All earth conductors of a 1000 A cabinet meet on one bar: three cables with lugs for M10 bolts, two thin leads with M4 ring lugs 8.6 mm wide, and copper connections to the frame and to the switch's carriers. From the bar's middle, M8 bolts 100 mm to front and rear hold it on sleeves 32 mm off a side rail, the rear one also clamping the frame's connection; 25 mm to the rear another M8 bolt clamps a copper strip 20 mm wide to its back, and the rear post begins 132.5 mm behind the middle. A fault can send 25 kA for 0.4 s from any cable to either connection; the bar stays in dry air inside the cabinet, and 500 are needed a year.

The bar must pass a short, very high current and offer eight joints. I saw it from 30 × 8 mm flat copper, drill and tap it, and leave it bare, since every joint needs clean metal.

The narrowest place on the current's way is an M10 hole of 11 mm, which leaves (30 − 11) × 8 = 152 mm². The fault loads it with 25,000 × √0.4 / 152 = 104 A√s/mm²; bare copper may take about 159 if it is to stay below 200 °C.

The three cable bolts sit at the middle and 48 mm to either side. Two of them straddle the copper strip: their 23 mm washers clear its edges by 3.5 and 1.5 mm.

The thin leads get M4 threads in the bar itself, as 8 mm of copper holds them without nuts. They are 11 mm apart, so the ring lugs don't touch. At 240 mm long the bar ends 12.5 mm before the rear post.

The model, in CadQuery:

```python
"""Earth bar."""

import cadquery as cq

M8_CLEAR = 9
M10_CLEAR = 11
CARRIER_BOLT_Y = 437.5
EARTH_Y = 412.5
EARTH_L = 240
EARTH_W = 30
EARTH_T = 8
EARTH_FIX_YS, EARTH_STUD_YS, EARTH_WIRE_YS = (-100, 100), (-48, 0, 48), (-80, -69)

result = cq.Workplane("YZ").rect(EARTH_L, EARTH_W).extrude(EARTH_T)
for d, ys in ((M8_CLEAR, (*EARTH_FIX_YS, CARRIER_BOLT_Y - EARTH_Y)), (M10_CLEAR, EARTH_STUD_YS), (4, EARTH_WIRE_YS)):
    holes = cq.Workplane("YZ").pushPoints([(y, 0) for y in ys]).circle(d / 2).extrude(EARTH_T)
    result = result.cut(holes)
```
